- Where four removable arms meet in the middle of a quadcopter frame, this piece stops their roots from swivelling.
- From the frame's centre, x forward: the two front roots have faces at x = 6.1 and y = ±2.6; the two rear roots at x = −4.1 and y = ±2.6. The root corners are rounded to 2 mm.
- The faces along x run out to about x = 21 in front and −17 behind; those across run to y = ±10.
- Two plates, 5.5 mm apart, close the space above and below. They must clamp the arms and nothing else.
- Worst load: a sideways knock at a motor, up to 103 mm from the screw that the arm swings about.
- It is dropped in by hand after the arms, either way up. 300 a year.

Each root offers two faces at right angles, so a cross fills all four corners at once. If an arm is knocked one way, its root meets the cross-bar; knocked the other way, it meets the spine.

The spine is 5 mm wide and the bar 10 mm, which leaves 0.1 mm to every root face. The inner corners are rounded to 1.8 mm, tighter than the roots' 2 mm, so the flats touch and the corners do not.

The key is 5 mm thick in a 5.5 mm space. If it were as thick as the arms, it could take some of the clamping from them.

It is routed from phenolic laminate. A 0.5 mm chamfer runs round both faces and leads it in between the roots.

The part in FreeCAD (millimetres):

```python
"""Arm key."""

import math

import FreeCAD as App
import Part
from FreeCAD import Vector

ARM_T = 5.5
KEY_T = ARM_T - 0.5  # the plates clamp the arms, not the key
KEY_REAR = -13.0
KEY_FRONT = 20.0
KEY_SPINE = 2.5
KEY_BAR = (-4.0, 6.0)
KEY_REACH = 9.0
KEY_LEAD = 0.5
KEY_OUTLINE = [(KEY_REAR, KEY_SPINE, 1.5), (KEY_BAR[0], KEY_SPINE, 1.8), (KEY_BAR[0], KEY_REACH, 2),
               (KEY_BAR[1], KEY_REACH, 2), (KEY_BAR[1], KEY_SPINE, 1.8), (KEY_FRONT, KEY_SPINE, 1.5)]


def whole(half):
    """All corners of an outline that is symmetric about x, from its +y half."""
    return half + [(x, -y, r) for x, y, r in reversed(half) if y]


def profile(corners):
    """The face of a polygon with rounded corners."""
    points = [Vector(x, y, 0) for x, y, r in corners]
    arcs = []
    for i, (x, y, r) in enumerate(corners):
        p = points[i]
        a = (points[i - 1] - p).normalize()
        b = (points[(i + 1) % len(points)] - p).normalize()
        half_angle = a.getAngle(b) / 2
        reach = r / math.tan(half_angle)
        middle = (a + b).normalize() * (r / math.sin(half_angle) - r)
        arcs.append((p + a * reach, p + middle, p + b * reach))
    edges = []
    for i, arc in enumerate(arcs):
        edges.append(Part.LineSegment(arcs[i - 1][2], arc[0]).toShape())
        edges.append(Part.Arc(*arc).toShape())
    return Part.Face(Part.Wire(edges))


key = profile(whole(KEY_OUTLINE)).extrude(Vector(0, 0, KEY_T))
# all edges of the top and bottom faces
rims = [e for e in key.Edges if abs(e.CenterOfMass.z - KEY_T / 2) > KEY_T / 4]
key = key.makeChamfer(KEY_LEAD, rims)

result = key
Part.show(result)
```
